A servomotor drives a belt through an opening in a robot's elbow casting. It needs a mount that lets a mechanic tension the belt by moving the motor at least 1.5 mm either way along the belt.

Zero is the motor's axis at mid-travel. The casting offers a flat pad from x -32 to 12 and y -45 to 45, open round the axis to a radius of 27. It has M5 threads at x -22 and 4, y ±38. The belt leaves towards +x, 21° off that line, and pulls with up to 150 N.

The motor is 60 mm square. Its flange is 6 thick, with a 50 mm pilot, 2.5 high, and four holes for M4 × 10 screws on a 70 circle at 45°. These screws come from the motor's side, as do those into the casting. It is dry inside. 2,000 a year.

Sliding a motor on a flat pad takes no more than a flat plate with slots. I cut it by laser from 6 mm S235, tap it and zinc-plate it.

The motor's screws come from its own side, so the plate carries their M4 threads. A 10 mm screw through a 6 mm flange leaves 4 mm in the steel. A hole of 50.3 mm centres the pilot.

Four slots, 5.5 mm wide, lie over the casting's threads and let the plate slide by 2 mm either way in x. The belt runs 21° off, so 2 × cos 21° = 1.87 mm of that counts. At y ±38 the screws stand 8 mm outside the motor's square body, where a driver reaches them.

The plate measures 63 × 90 mm, with corners of 7. It overhangs the pad on the belt's side to reach the motor's outer screws. Even at 2 kN a screw, friction holds 4 × 2,000 × 0.15 = 1,200 N against the belt's 150.

The model, in CadQuery:

```python
"""J4 motor plate."""

import cadquery as cq


def grid(width, height):
    return [(u * width / 2, v * height / 2) for u in (-1, 1) for v in (-1, 1)]


def about(centre, at):
    return [(centre[0] + u, centre[1] + v) for u, v in at]


CLEARANCE = {5: 5.5}
MOTOR_PILOT, MOTOR_CIRCLE, MOTOR_M = 50, 70, 4
MOTOR_SHEET, TAKE_UP = 6, 2  # a motor plate slides so far either way, to tension its belt
J4_PLATE_SCREWS = about((-9, 0), grid(26, 76))
J4_PLATE = (-32, 31, -45, 45, 7)

u0, u1, v0, v1, r = J4_PLATE

plate = (
    cq.Workplane("XY")
    .center((u0 + u1) / 2, (v0 + v1) / 2)
    .rect(u1 - u0, v1 - v0)
    .extrude(MOTOR_SHEET)
    .edges("|Z")
    .fillet(r)
)

pilot = cq.Workplane("XY").circle(MOTOR_PILOT / 2 + 0.15).extrude(MOTOR_SHEET)

slots = (
    cq.Workplane("XY")
    .pushPoints(J4_PLATE_SCREWS)
    .slot2D(2 * TAKE_UP + CLEARANCE[5], CLEARANCE[5])
    .extrude(MOTOR_SHEET)
)

motor_screws = (
    cq.Workplane("XY")
    .polarArray(MOTOR_CIRCLE / 2, 45, 360, 4)
    .circle(MOTOR_M / 2)
    .extrude(MOTOR_SHEET)
)

result = plate.cut(pilot).cut(slots).cut(motor_screws)
```
